A bioreactor's stirrer hangs from two bearings above the lid, with nothing to steady it below. Measured up from the shaft's lower end, 12 mm hubs are centred at 27, 147 and 192 mm, each with an M4 screw 4.5 mm above its centre; two seal lips run at 247 and 252 mm; bearings of 12 mm bore and 8 mm width start at 291 and 354 mm and must hold the shaft both ways; a 4 mm cross pin at 377 mm takes the drive inside a socket that is 12.5 mm wide and closed at 387 mm. The shaft goes in from above, lower end first, turns at up to 1,000 rpm with 0.9 N m and carries a 75 g turbine on each of the two lower hubs, in broth and in steam at 121 °C; 150 a year.

Stiffness decides the diameter, since the lower turbine hangs 268 mm below the lower bearing. At 12 mm it moves 268² × 331 / (3 × 193,000 × 1,018) = 0.04 mm per newton. With about 0.18 kg acting there, the critical speed is near 3,550 rpm dry, far above 1,000 rpm even with broth moving along.

The shaft is 316L, 385 mm long, turned and then ground. Most of it is 11.95 mm, so hubs and bearings slide along freely; only two journals, 8 mm long, are raised to 12.01 mm to grip the bearings. Standard circlip grooves, 11.5 mm in diameter, lie just outside them and hold the shaft both ways.

Each hub screw gets a notch 6 mm tall, with its floor 5 mm from the axis, so torque and height do not depend on friction alone. The lower end tapers to 10 mm, to open the seal's lips as it passes through. The taper alone would not save them, though: the three notches follow it, up to 199.5 mm, and their square edges can cut the lips. So the shaft goes in with its lowest 205 mm inside a smooth sleeve with a wall of 0.2 mm. The sleeve's tapered nose bears on the shaft's own taper, so the lips cannot push it up. Once the shaft is home, the sleeve ends 42 mm below the lower lip, and it is drawn off from below before the hubs go on. The program builds the shaft alone; the model still lacks this sleeve.

CAD program (build123d, mm):

```python
"""Shaft."""

from build123d import *

GLASS_Z = 20
GLASS_H = 291
PLATE_T, PLATE_GAP = 14, 1
PLATE_Z = GLASS_Z + GLASS_H + PLATE_GAP
DECK = PLATE_Z + PLATE_T
BEARING_W = 8
BEARING_Z = (40, 103)
CLIP_Z = BEARING_Z[1] + BEARING_W
SHAFT_D, SHAFT_SLIP_D, SHAFT_NOSE, SHAFT_Z, SHAFT_L = 12, 11.95, 10, 75, 385
JOURNAL_D, JOURNALS = 12.01, [DECK + z - SHAFT_Z for z in BEARING_Z]  # 12 m5
PIN_D, PIN_Z = 4, 452
SHAFT_GROOVE = (11.5, 1.1)
SHAFT_GROOVES = DECK + BEARING_Z[0] - SHAFT_GROOVE[1] - SHAFT_Z, DECK + CLIP_Z - SHAFT_Z
HUB_D = 20
HUB_SCREW_Z = 4.5
TURBINE_Z = (102, 222)
BREAKER_Z = 267
FLAT_R, FLAT_W, FLAT_Z = 5, 6, [z + HUB_SCREW_Z - SHAFT_Z for z in (*TURBINE_Z, BREAKER_Z)]  # notches for the hubs' screws; a fitting sleeve keeps their edges off the seal's lips
CUT = Mode.SUBTRACT
TO_LEFT = Rot(0, -90, 0)


def turned(*corners, mode=Mode.ADD):
    """Revolves a profile of (diameter, z) corners about z; a third number chamfers that corner."""
    spots, points = [Vector(c[0] / 2, c[1]) for c in corners], []
    for k, (spot, corner) in enumerate(zip(spots, corners)):
        neighbours = spots[k - 1], spots[(k + 1) % len(spots)]
        points += [spot + (n - spot).normalized() * corner[2] for n in neighbours] if corner[2:] else [spot]
    revolve(Plane.XZ * Face(Wire.make_polygon(points)), Axis.Z, mode=mode)


def ring(outer, inner, height, z=0, mode=Mode.ADD):
    turned((inner, z), (outer, z), (outer, z + height), (inner, z + height), mode=mode)


with BuildPart() as shaft:
    turned((0, 0), (SHAFT_NOSE, 0), (SHAFT_SLIP_D, 2.5), (SHAFT_SLIP_D, SHAFT_L, 1), (0, SHAFT_L))
    for z in JOURNALS:
        ring(JOURNAL_D, 0, BEARING_W, z)
    for z in SHAFT_GROOVES:
        ring(HUB_D, *SHAFT_GROOVE, z, CUT)
    with Locations(*[(-FLAT_R - 1, 0, z) for z in FLAT_Z]):
        Box(2, SHAFT_D, FLAT_W, mode=CUT)
    with Locations(Pos(0, 0, PIN_Z - SHAFT_Z) * TO_LEFT):
        Hole(PIN_D / 2)

result = shaft.part
```
